The operating panel needs one smooth, wipeable skin over its display and round its keys. Two hundred a year.

Measure from the middle of the screen, y toward the rear.
- Display: glass 77 × 60 mm, picture 70 × 53 mm, lying 0.5 mm below the panel's face in an opening of 78 × 61 mm.
- Key caps, 8 mm across, at (0, −36), (0, −46) and (±14, −41). They stand 1 mm above the face and travel 0.3 mm. The panel's holes for them are 9 mm across, and an 8 mm hole at (0, −41) joins the middle two.
- Lamp: a 3 mm light pipe at (−45, −38).
- The flat of the panel is 124 mm wide. It runs from y 39 to y −55 on the centre line, and its front edge is bowed. A recess 0.5 mm deep takes the skin, with 0.3 mm to spare all round; its floor is level with the glass.

It meets gloves, detergent and 70% ethanol, and liquid must not run in beside the display.

The gap round the display is what lets liquid in, so the skin has to stick to both glass and panel. Adhesive polyester does that and stands ethanol. At 0.5 mm thick it fills the step above the glass and ends level with the panel's face.

The window is 70 × 53 mm, which leaves 3.5 mm bonded to the glass all round. Cut out, it would leave the picture bare, 0.5 mm below the foil's face, and the skin wouldn't be smooth over the display. So the window is left uncut: the polyester is clear, printed from behind round the picture and without adhesive over it. At 106 mm wide, the foil has 14 mm on the panel at each side. Its front edge bows by 6 mm, following the panel's, and the corners are rounded 2 mm so that they don't lift under a cloth.

Holes of 8.5 mm let the caps move freely with 0.25 mm all round. The recess lets the foil shift by 0.3 mm, so it must be centred by the caps when it is laid. The webs left are 1.5 mm between the two middle keys and 1.75 mm in front of them. These are the weakest places when the foil is laid. The first stays weak in use, for it crosses the joined holes with no panel beneath it for 8 mm. Behind the display, a rear edge at y 31 would put only 0.5 mm of foil on the panel, and 0.2 mm if it were laid 0.3 mm too far forward. That is no seal, so the foil runs back to y 34, which gives 3.5 mm on the panel, as on the glass, and 3.2 mm if it is laid too far forward. The panel's designer is asked to move the recess's rear edge from y 31.3 to y 34.3, which leaves 4.7 mm of the flat behind it. The foil's rear edge must be tested with liquid, and so must the foil on the 1 mm of panel between the display's opening and the nearest key's hole. The caps' gaps are not sealed. Laser cutting needs no die.

The model, in OpenSCAD:

```openscad
// Keypad foil, of clear polyester printed from behind.
// Its window, 70 x 53 about the origin with corners of 1, has no print or adhesive.

$fn = 96;

FOIL = [106, 34, -46, 6];  // width, rear, front, bow
FOIL_T = 0.5;
KEYS = [[0, -36], [0, -46], [-14, -41], [14, -41]];
KEY_D = 8;
LAMP = [-45, -38];

module holes(points, d) {
    for (p = points)
        translate(p) circle(d = d);
}

module rounded(r) {
    offset(r = r) offset(delta = -r) children();
}

module foil_plan() {
    x = FOIL[0] / 2;
    rear = FOIL[1];
    front = FOIL[2];
    bow = FOIL[3];
    bow_r = (x * x + bow * bow) / (2 * bow);
    half_angle = asin(x / bow_r);
    steps = 48;

    rounded(2)
        polygon(concat(
            [for (i = [0 : steps])
                let (a = half_angle * (2 * i / steps - 1))
                [bow_r * sin(a), front - bow + bow_r * (1 - cos(a))]],
            [[x, rear], [-x, rear]]
        ));
}

translate([0, 0, -FOIL_T])
    linear_extrude(FOIL_T)
        difference() {
            foil_plan();
            holes(KEYS, KEY_D + 0.5);
            holes([LAMP], 3.2);
        }
```
